Lower plate of a robot's payload deck, 1,000 a year. Millimetres from the robot's axis, y rearward.

- Below: four posts at (±121, 8) and (±81, 131), each with three M4 on radius 16 at 30, 150 and 270 degrees.
- Deck plate, 22 above: M4 at (±136, ±90), (0, ±90) and each quarter of radius 182; M3 every 45 degrees on radius 217.5.
- Board, 7 above: M3 at (3 ± 41, 125 ± 20). Plastic well, 11 above: M3 at (−54, 131), (60, 131).
- Studs at (105.5 ± 17.5, 92.5 ± 28.5), M3 from below, heads flush.
- M16 stop button at (−81, 131); 19 mm cable grommet at (121, 8).
- A steel light hoop is tacked on; a light ring, 450 outside, stands on the rim.

The deck carries 60 kg. Braking may lower it 3 over the lidar at (0, −148). Spills must drain.

Everything here is a position on a flat disc, so I laser-cut it from 3 mm S235, 450 mm across to carry the light ring. Steel lets the hoop be tacked on, and the plate is powder coated afterwards.

The posts stand beside and behind the middle, so the front overhangs the lidar. Spacers tie this plate to the one above at 18 points, and the pair resists bending far better than either alone. I estimate 2.1 mm of sag under braking, to be tested.

The spacers are self-clinching, pressed in from below: 7.1 mm holes for M4 and 4.2 mm for M3. That leaves no loose nuts and nothing standing down toward the lidar. The stud holes are countersunk underneath because the one at (88, 121) lies partly over the end of a post, where a standing head would hold the plate off.

Post screws have 4.5 mm holes. The stop button gets 16.3 mm and the grommet 19 mm. Two 8 mm drains, at (−120, 131) and (155, 8), let water out clear of the board.

The model, in build123d:

```python
"""Deck floor."""

import math
from build123d import *

CUT = Mode.SUBTRACT
FLIP = Rot(180, 0, 0)
CLEAR = {3: 3.4, 4: 4.5, 5: 5.5, 6: 6.6}  # ISO 273 medium clearance holes
CLINCH_D = {3: 4.2, 4: 7.1}  # shanks of self-clinching standoffs
SINK_D = {3: 6.72, 4: 8.96}  # ISO 10642 heads


def four(x, y):
    return [(x, -y), (x, y), (-x, y), (-x, -y)]


def polar(r, angle):
    return r * math.cos(math.radians(angle)), r * math.sin(math.radians(angle))


def about(centre, points):
    return [(centre[0] + x, centre[1] + y) for x, y in points]


R = 225
POST_PCD = 32
POSTS = [(121, 8), (81, 131), (-81, 131), (-121, 8)]
POST_HOLES = [polar(POST_PCD / 2, a) for a in (30, 150, 270)]
CABLE_POST, STOP_POST = POSTS[0], POSTS[2]
POST_BUSHING_D = 19
DECK_T = 3
DECK_SCREWS = [*four(136, 90), (0, 90), (0, -90), *(polar(182, a) for a in range(0, 360, 90))]
RIM_SCREWS = [polar(217.5, a) for a in range(0, 360, 45)]
WELL_SCREWS = [(-54, 131), (60, 131)]
DRAIN_D = 8
DRAINS = [(-120, 131), (155, 8)]
STUDS = about((105.5, 92.5), four(17.5, 28.5))
DECK_PCB_AT = (3, 125)
DECK_PCB_HOLES = four(41, 20)


def holes(points, d):
    with Locations(*points):
        Circle(d / 2, mode=CUT)


POST_SCREWS = [p for post in POSTS for p in about(post, POST_HOLES)]
FLOOR_SINKS = [(STUDS, CLEAR[3], SINK_D[3])]


def countersinks(sinks, face):
    for points, d, sink in sinks:
        with Locations(*[Pos(x, y) * face for x, y in points]):
            CounterSinkHole(d / 2, sink / 2, counter_sink_angle=90)


with BuildPart() as plate:
    with BuildSketch():
        Circle(R)
        holes([CABLE_POST], POST_BUSHING_D)
        holes([STOP_POST], 16.3)
        holes(DRAINS, DRAIN_D)
        holes(POST_SCREWS, CLEAR[4])
        holes(DECK_SCREWS, CLINCH_D[4])
        holes(RIM_SCREWS + WELL_SCREWS + about(DECK_PCB_AT, DECK_PCB_HOLES), CLINCH_D[3])
    extrude(amount=DECK_T)
    countersinks(FLOOR_SINKS, FLIP)

result = plate.part
```
